Design the fixed axle that a driven robot wheel turns on, 400 a year. It mounts on the outer face of a 20 mm steel beam, the datum, which has a 60 mm bore; behind the beam a gearbox offers four M6 threads on a 70 mm circle. Outward from the datum come a 50 x 72 x 8 lip seal at 17 to 25 mm, two 6208 bearings (40 mm bore) side by side from 27 to 63, and a KM8 nut, M40 x 1.5, set with thread lock instead of a tab washer. The wheel hub's back turns at 16 mm, and its drive flange closes the space at 74. A 30 mm shaft turns through the middle. The tyre's centre is at 58 mm, where a step in the floor can put 3 kN.

The gearbox should see torque only, so this part takes the whole wheel load into the beam and lets the drive shaft through a 33 mm bore, 1.5 mm clear all round.

It is turned from 42CrMo4. Seal land, bearing seat and thread are cut in one chucking, so they run true to each other.

- An 8 mm pilot of 59.96 mm centres it in the beam.
- The 90 mm flange is 8 mm thick. M6 heads on it end at 14 mm, 2 short of the turning hub.
- The 50 mm seal land ends at 27 and forms the bearings' shoulder.
- The seat is 39.985 mm, a sliding fit: the inner rings stand still under the load and are clamped by the nut.
- A relief groove separates seat and thread, and the end at 73 mm clears the drive flange by 1.

At the shoulder, 3 kN x 31 mm = 93 N m gives 28 MPa in the 40/33 tube.

The model, in build123d:

```python
"""Spindle."""

import math
from build123d import *

GEARBOX_PILOT = 60
GEARBOX_PCD = 70
BEARING_BORE = 40
BEARING_W = 18
BEARING_Z = 27
SEAL_BORE = 50
SPINDLE_FLANGE = 8
SPINDLE_BORE = 33
RELIEF_D = 37.7
LOCK_Z = BEARING_Z + 2 * BEARING_W
RUNNING = 0.04
SPINDLE_SEAT = BEARING_BORE - 0.015
CLEAR = {3: 3.4, 4: 4.5, 5: 5.5, 6: 6.6, 8: 9, 10: 11}
SPINDLE_SECTION = [(SPINDLE_BORE, -8, 0.5), (GEARBOX_PILOT - RUNNING, -8, 1), (GEARBOX_PILOT - RUNNING, 0), (90, 0, 0.5), (90, SPINDLE_FLANGE, 0.5), (SEAL_BORE, SPINDLE_FLANGE), (SEAL_BORE, BEARING_Z, 1),
                   (SPINDLE_SEAT, BEARING_Z), (SPINDLE_SEAT, LOCK_Z - 3), (RELIEF_D, LOCK_Z - 3), (RELIEF_D, LOCK_Z), (SPINDLE_SEAT, LOCK_Z), (SPINDLE_SEAT, LOCK_Z + 10, 1), (SPINDLE_BORE, LOCK_Z + 10, 0.5)]


def ring(pcd, count=4, start=45, at=(0, 0)):
    angles = [math.radians(start + 360 * k / count) for k in range(count)]
    return [(at[0] + pcd / 2 * math.cos(a), at[1] + pcd / 2 * math.sin(a)) for a in angles]


def chamfered(corners):
    """The (radius, height) points of a half section, with its chamfers."""
    points, out = [Vector(c[0] / 2, c[1]) for c in corners], []
    for k, (corner, p) in enumerate(zip(corners, points)):
        neighbours = (points[k - 1], points[(k + 1) % len(points)])
        out += [p + (n - p).normalized() * corner[2] for n in neighbours] if len(corner) > 2 else [p]
    return [(p.X, p.Y) for p in out]


def half_section(corners):
    with BuildSketch(Plane.XZ) as section:
        Polygon(*chamfered(corners), align=None)
    return section.sketch


with BuildPart() as spindle:
    revolve(half_section(SPINDLE_SECTION), Axis.Z)
    with Locations(*ring(GEARBOX_PCD)):
        Hole(CLEAR[6] / 2)

result = spindle.part
```
